A folding quadcopter's frame has two level plates, each 2 mm thick and 32 mm apart. This part stands upright between them at the nose and stops the two front arms when they fold forward, before their motors meet. Measured from the aircraft's centreline, each plate has two slots centred 12 mm to either side, 10.2 mm long across the aircraft and 2.2 mm wide. Each folded arm carries a ring of 31.8 mm diameter and 5 mm length, midway between the plates; where it meets this part, its axis is 32.1 mm from the centreline and leans 2° outward going forward. A 30 N push at the motor, 514 mm from the hinge, arrives here as 139 N toward the centreline. Dry outdoor use; 100 a year.

The stop has to meet a round ring and pass 139 N sideways into the plates. That load lies in the plane of an upright sheet, so 2 mm of laser-cut 7075 is ample.

Each side has a hollow of 16 mm radius, which fits round the ring's 15.9 mm instead of touching it at a point. The waist is 16.2 mm from the centreline, where the ring's inner side arrives: 32.1 - 15.9. Above and below the hollows the sheet widens to 50 mm.

Two 10 mm tabs at top and bottom fill the slots with 0.2 mm of play. Their corners are chamfered 0.6 mm, so that the upper plate finds all its tabs when it is lowered. The plates trap the brace, and it needs no screws. Two triangular windows leave a bar of about 8 mm between them at mid-height. Tumbling takes off the burrs before anodising.

CAD program (FreeCAD, mm):

```python
"""Nose brace. Its hollows stop the folded front arms, by the rings that these carry (HEEL_D).

Drawn flat: x runs across from the aircraft's centreline, y up from midway between the plates.
Only BRACE_Y and the arm's pivot are places in the aircraft's plan, where y runs rearward."""

import math
import FreeCAD as App
import Part
from FreeCAD import Vector

SIDES = (1, -1)
FRONT_PIVOT_R = 40
FRONT_FOLD = 43
PLATE_T, FRAME_GAP = 2, 32
BRACE_Y, BRACE_HALF, BRACE_TAB_X = -139, 25, 12
TAB_W = 10
TAB_LEAD = 0.6
HEEL_D = FRAME_GAP - 0.2


def diagonal(r):
    """The point r out along the left front arm."""
    return r / math.sqrt(2), -r / math.sqrt(2)


def upright_edges(solid):
    return [e for e in solid.Edges if e.BoundBox.ZLength > PLATE_T / 2]


def shape(points, radius, height):
    """A polygon with rounded corners, extruded to both sides of z = 0."""
    corners = [Vector(x, y, -height / 2) for x, y in points]
    prism = Part.Face(Part.makePolygon(corners + corners[:1])).extrude(Vector(0, 0, height))
    return prism.makeFillet(radius, upright_edges(prism))


FRONT_PIVOT = diagonal(FRONT_PIVOT_R)
FRONT_SPREAD = math.radians(45 - FRONT_FOLD)  # of a folded front arm, from straight ahead


def upright_blank(half, tab_x):
    """A plate that stands between the centre plates, with two tabs into each."""
    blank = Part.makeBox(2 * half, FRAME_GAP, PLATE_T, Vector(-half, -FRAME_GAP / 2, -PLATE_T / 2))
    tabs = []
    for s in SIDES:
        corner = Vector(s * tab_x - TAB_W / 2, -FRAME_GAP / 2 - PLATE_T, -PLATE_T / 2)
        tab = Part.makeBox(TAB_W, FRAME_GAP + 2 * PLATE_T, PLATE_T, corner)
        tabs.append(tab.makeChamfer(TAB_LEAD, upright_edges(tab)))
    return blank.multiFuse(tabs).removeSplitter()


waist = FRONT_PIVOT[0] + (FRONT_PIVOT[1] - BRACE_Y - PLATE_T / 2) * math.tan(FRONT_SPREAD) - HEEL_D / 2 - 0.03
brace = upright_blank(BRACE_HALF, BRACE_TAB_X)
for s in SIDES:
    centre = Vector(s * (waist + FRAME_GAP / 2), 0, -PLATE_T)
    brace = brace.cut(Part.makeCylinder(FRAME_GAP / 2, 2 * PLATE_T, centre))
for s in SIDES:
    brace = brace.cut(shape([(0, s * 2.5), (s * 4.5, s * 13), (s * -4.5, s * 13)], 1, 2 * PLATE_T))

result = brace
Part.show(result)
```
